- One of two identical sides, 265 mm apart, of a winch frame over a 380 mm well; 40 a year. Damp air.
- Datum (y,height): well axis, foot seats. Rear is +y.
- M8 seats: y ±170, 32 aside of the back face.
- Bearing (70,633): spigot 62, four M10 on 78 from 45°; M6 pillars ±48,±30 from it.
- M6 rods: (−22.6,183) (23.6,183) (28,325) (95,60) (33,471.8) (−16.8,683.1) (156.8,582.9); bar (15.9,219.5) (15.9,236.5).
- 16 mm bush (33,503.8); M12 switches (16.9,381.9) (−20,30).
- Stop pins: 10 mm, radius 90 about (28,325), 101–121°; 6 mm, radius 60 about (95,60), 172–192°.
- Spring stud, 4 mm: (165,340). M4 clips: (62,430) (62,315). M3 encoder: (27,619) (27,647).
- Equipment plate at y −50: M6 at heights 270 and 606, 32 aside.
- Load: 156 N down, 12 N m at the bearing.
- An arm must reach through from the rear.

Everything on this winch takes its position from the two sides, so I cut each from one sheet by laser, then drill, ream and tap it before bending. It is 4.76 mm 5052-H32, which bends well and stands damp air. Both feet and the front flange are bent from the same sheet with a 7 mm inside radius, so no brackets need aligning.

Two windows let hands in. The upper one is open to the rear over 175 mm of height, which leaves a column 110 mm wide, or a 60 mm strip behind the stop slot. The slip load is at most 12 + 156 × 0.048 = 19.5 N m, and the strip alone would carry it at 19,500/(4.76 × 60²/6) = 7 MPa. Thickness serves sideways stiffness and the small tapped threads.

The bearing's hole is 62.2 mm, so its spigot centres the shaft. The curved slots leave 1 mm beside each stop pin and stop it with their ends. The flanges point the same way on both sides, so one part serves twice.

The model, in CadQuery:

```python
"""Cheek. One side of the winch frame: a bridge over the well, with two feet and a flange for the equipment plate.

It is drawn lying flat: X is the brief's y, Y is its height, and Z runs from the back face the way the flanges point.
"""

import math
import cadquery as cq

T_PLATE = 4.76
CLEAR = {3: 3.4, 4: 4.5, 5: 5.5, 6: 6.6, 8: 9, 10: 11, 12: 12.3, 16: 16.3, 20: 20.3, 32: 32.3}  # clearance holes
DECK_Z = 542
BOSS_H = 20
FRAME_Z = DECK_Z + BOSS_H
CHEEK_BEND = 7
CHEEK_FLANGE = 46
CHEEK_BOLT = 32  # from the cheek's back to the holes in its flanges
CHEEK_TOP = (110, 702)  # its rear corner
CHEEK_SHOULDER = (175, 600)
CHEEK_FRONT = -50
CHEEK_FRONT_FROM, CHEEK_FRONT_TO = 256, 620
CHEEK_WINDOWS = (((112, 195), (110, 190)), ((115, 480), (76, 200)))  # hand holes; a key reaches the line's clamp through the upper one
CHEEK_GAP = 175  # the upper one is open to the rear for this height: an arm reaches belt and motor from the rear hatch
FOOT_Y = 170
FOOT_W = 50
DRUM_AT = (70, 633)
DRUM_D = 150
LINE_D = 7
GROOVE_DEPTH = 1.8
LINE_R = DRUM_D / 2 - GROOVE_DEPTH + LINE_D / 2
BEARING_PCD, BEARING_ANGLES = 78, (45, 135, 225, 315)
BEARING_SPIGOT = (62, 5)
BEARING_FIT = 0.2  # of the spigot in the cheek
PILLAR_AT = (48, 30)
CRANK_CLIPS = ((62, 430), (62, 315))  # they keep the winch's hand crank on the motor's cheek
ENCODER_SCREWS = (43, 14)
ROLLER_D = 38.1
ROLL_R = (ROLLER_D + LINE_D) / 2
LEVER_PLAY = 1  # at each side of a bent lever, and round its stop in the cheek's slot
LINE_PLAY = 1  # between two rollers, and under a keeper
BUSH = (16, 5, 22, 2)  # sleeve and its length, flange and its thickness
GUIDE_AT = (-ROLL_R, 183)
REAR_GUIDE_AT = (ROLL_R + LINE_PLAY, GUIDE_AT[1])
KEEPER_ANGLES = (150, 330)  # round the drum; they hold a slack line in its groove
SLACK_PIVOT = (28, 325)
SLACK_L = 90
SLACK_ANGLE = 101
SLACK_SWING = 20  # its switch opens at 7 N of line pull, at any heel: a third of the probe in water, twice the line alone
SLACK_SENSOR = 58
SPRING_ANCHOR = (165, 340)
FLAP_PIVOT = (95, 60)
FLAP_STUD = 60
FLAP_RANGE = (-8, 12)
HOME_SENSOR_AT = (-20, 30)
SCREW_AT = (33, 503.8)  # 134.4 from the drum, as the belt asks
CARRIAGE_ROD = -32
FAIRLEAD_Y = 8  # the faces that the short rollers stand on
FAIRLEAD_BAR = (15.875, 31.75)
FAIRLEAD_AT = (FAIRLEAD_Y + FAIRLEAD_BAR[0] / 2, 228)
FAIRLEAD_SCREWS = 17
BOX_Z = 1000
PLATE_BOLT_Y = 168


def polar(radius, angle):
    return radius * math.cos(math.radians(angle)), radius * math.sin(math.radians(angle))


def bent_section(plane, back, end, t, radius):
    """The section of a strip with a square bend: flat from end to the flange's back, then up the flange."""
    return (
        plane.moveTo(end, 0)
        .lineTo(back + t + radius, 0)
        .tangentArcPoint((back, t + radius), relative=False)
        .lineTo(back, CHEEK_FLANGE)
        .lineTo(back + t, CHEEK_FLANGE)
        .lineTo(back + t, t + radius)
        .tangentArcPoint((back + t + radius, t), relative=False)
        .lineTo(end, t)
        .close()
    )


def on_circle(radius, angles, centre=(0, 0)):
    return [(centre[0] + polar(radius, a)[0], centre[1] + polar(radius, a)[1]) for a in angles]


def about(centre, *offsets):
    return [(centre[0] + u, centre[1] + v) for u, v in offsets]


def on_slack_arm(along):
    return about(SLACK_PIVOT, polar(along, SLACK_ANGLE))[0]


def pillar_places():
    return [(su * PILLAR_AT[0], sv * PILLAR_AT[1]) for su, sv in ((1, 1), (-1, -1), (1, -1), (-1, 1))]


def reader_screws():
    return about(DRUM_AT, *[(-ENCODER_SCREWS[0], side * ENCODER_SCREWS[1]) for side in (-1, 1)])


def bearing_bolts(centre=DRUM_AT):
    return on_circle(BEARING_PCD / 2, BEARING_ANGLES, centre)


def keeper_places():
    return on_circle(LINE_R + LINE_PLAY + ROLL_R, KEEPER_ANGLES, DRUM_AT)


def rod_places():
    return [GUIDE_AT, REAR_GUIDE_AT, SLACK_PIVOT, FLAP_PIVOT, *about(SCREW_AT, (0, CARRIAGE_ROD)), *keeper_places()]


def fairlead_screws(centre=FAIRLEAD_AT):
    return about(centre, (0, -FAIRLEAD_SCREWS / 2), (0, FAIRLEAD_SCREWS / 2))


def tie_screws():
    return rod_places() + fairlead_screws()


def sensor_places():
    return [on_slack_arm(SLACK_SENSOR), HOME_SENSOR_AT]


def stop_slot(pivot, radius, start, swing, pin_d):
    """The pin runs clear of both flanks, and meets the slot's ends at the ends of the swing."""
    short = math.degrees(LEVER_PLAY / radius)
    first, last = start + short, start + swing - short
    middle = (first + last) / 2
    half = pin_d / 2 + LEVER_PLAY
    inner = on_circle(radius - half, (first, middle, last), pivot)
    outer = on_circle(radius + half, (first, middle, last), pivot)
    first_end = about(on_circle(radius, [first], pivot)[0], polar(half, first - 90))[0]
    last_end = about(on_circle(radius, [last], pivot)[0], polar(half, last + 90))[0]
    return (
        cq.Workplane("XY")
        .moveTo(*outer[0])
        .threePointArc(outer[1], outer[2])
        .threePointArc(last_end, inner[2])
        .threePointArc(inner[1], inner[0])
        .threePointArc(first_end, outer[0])
        .close()
        .extrude(T_PLATE)
    )


CAP_HEAD = {3: (5.5, 2.5), 4: (7, 3), 5: (8.5, 4), 6: (10, 5), 10: (16, 8)}  # ISO 4762: diameter, key

t, root = T_PLATE, T_PLATE + CHEEK_BEND
toe, heel, front = FOOT_Y + FOOT_W / 2, FOOT_Y - FOOT_W / 2, CHEEK_FRONT + root + 5

cheek = (
    cq.Workplane("XY")
    .polyline([(front, CHEEK_TOP[1]), (front, 130), (-toe, 40), (-toe, root), (-heel, root), (-heel, root + 5), (heel, root + 5), (heel, root), (toe, root), (toe, 40),
               CHEEK_SHOULDER, CHEEK_TOP])
    .close()
    .extrude(t)
    .edges("|Z")
    .filter(lambda e: e.Center().y > CHEEK_SHOULDER[1] - 1)
    .fillet(15)
)

for at, size in CHEEK_WINDOWS:
    cheek = cheek.cut(cq.Workplane("XY").center(*at).rect(*size).extrude(t).edges("|Z").fillet(20))
(y, z), (_, high) = CHEEK_WINDOWS[1]
sill = z - high / 2
cheek = cheek.cut(cq.Workplane("XY").box(toe - y, CHEEK_GAP, t, centered=False).translate((y, sill, 0)))
cheek = (
    cheek.edges("|Z")
    .filter(lambda e: e.Center().x > y and min(abs(e.Center().y - sill), abs(e.Center().y - sill - CHEEK_GAP)) < 0.01)
    .fillet(4)
)

cheek = cheek.cut(stop_slot(SLACK_PIVOT, SLACK_L, SLACK_ANGLE, SLACK_SWING, CAP_HEAD[6][0]))
cheek = cheek.cut(stop_slot(FLAP_PIVOT, FLAP_STUD, 180 + FLAP_RANGE[0], FLAP_RANGE[1] - FLAP_RANGE[0], 6))
for places, d in (([DRUM_AT], BEARING_SPIGOT[0] + BEARING_FIT), (bearing_bolts(), CLEAR[10]), (tie_screws() + about(DRUM_AT, *pillar_places()), CLEAR[6]),
                  ([SCREW_AT], BUSH[0]), (sensor_places(), 12), (reader_screws(), 3), ([SPRING_ANCHOR, *CRANK_CLIPS], 4)):
    cheek = cheek.cut(cq.Workplane("XY").pushPoints(places).circle(d / 2).extrude(t))

for x in (-FOOT_Y, FOOT_Y):
    foot = bent_section(cq.Workplane("YZ", origin=(x, 0, 0)), 0, root + 5, t, CHEEK_BEND)
    cheek = cheek.union(foot.extrude(FOOT_W / 2, both=True))
flange = bent_section(cq.Workplane("XZ", origin=(0, CHEEK_FRONT_TO, 0)), CHEEK_FRONT, front + 5, t, CHEEK_BEND)
cheek = cheek.union(flange.extrude(CHEEK_FRONT_TO - CHEEK_FRONT_FROM))

cheek = cheek.cut(
    cq.Workplane("XZ")
    .pushPoints([(-FOOT_Y, CHEEK_BOLT), (FOOT_Y, CHEEK_BOLT)])
    .circle(CLEAR[8] / 2 + 0.5)
    .extrude(-t)
)
cheek = cheek.cut(
    cq.Workplane("YZ", origin=(CHEEK_FRONT, 0, 0))
    .pushPoints([(BOX_Z - FRAME_Z + side * PLATE_BOLT_Y, CHEEK_BOLT) for side in (-1, 1)])
    .circle(CLEAR[6] / 2 + 0.2)
    .extrude(t)
)

result = cheek
```
